Three swinging joints of a welding clamp share one size of bearing, four to a clamp and 12,000 a year.
- It turns to and fro on hardened steel pins of 12.67 mm.
- It is pressed into holes reamed to 15.875 mm. Two of these are in steel tongues 7.7 mm thick; the third is in a hub 15.6 mm thick, which takes two bearings end to end.
- No end may stand proud, because links or plates lie close by.
- The worst load on one bearing is 13.3 kN, standing still. In normal clamping it is 4.3 kN.
- Running play after fitting should be about 0.03 mm, since play in these joints costs clamping force.
- Grease is put in at assembly and has to last between services, in dust.

At 7.5 mm long the bush sits just inside a 7.7 mm tongue, and two fit in the 15.6 mm hub with 0.6 mm to spare. One size therefore serves all four places.

The bearing length left by the groove and edges is about 5.6 mm, so 13.3 kN makes 13,300 / (5.6 × 12.7) = 187 MPa. That is too much for a common cast bronze bush. Bearing steel 100Cr6, turned, hardened through and ground, carries it against a hard pin as long as there is grease.

The outside is 15.92 mm, a press fit of 0.045 mm. Pressing closes the bore by about 0.03 mm, so it is ground to 12.73 mm and ends at 12.70 mm, which gives the play asked for. A ring groove, 1.3 mm wide and 0.4 mm deep, stores grease in the middle, and 0.5 mm chamfers outside lead the bush into its hole.

The model, in CadQuery:

```python
"""Pin bush."""

import cadquery as cq

EDGE = 0.3  # broken edges and the mouths of holes
LEAD = 0.5  # lead-in of seats and spigots
PIN_BORE = 12.7
BUSH_D = 15.92
BUSH_L = 7.5
BUSH_BORE = PIN_BORE + 0.03  # it closes by 0.03 as the bush is pressed in
GREASE_GROOVE_D, GREASE_GROOVE_W = 13.5, 1.3  # in each bush


blank = (
    cq.Workplane("XY")
    .cylinder(BUSH_L, BUSH_D / 2)
    .edges("%CIRCLE")
    .chamfer(LEAD)
    .faces(">Z")
    .workplane()
    .hole(BUSH_BORE)
    .faces("|Z")
    .edges(cq.selectors.RadiusNthSelector(0))
    .chamfer(EDGE)
)
bush = blank.cut(cq.Workplane("XY").cylinder(GREASE_GROOVE_W, GREASE_GROOVE_D / 2))

result = bush
```
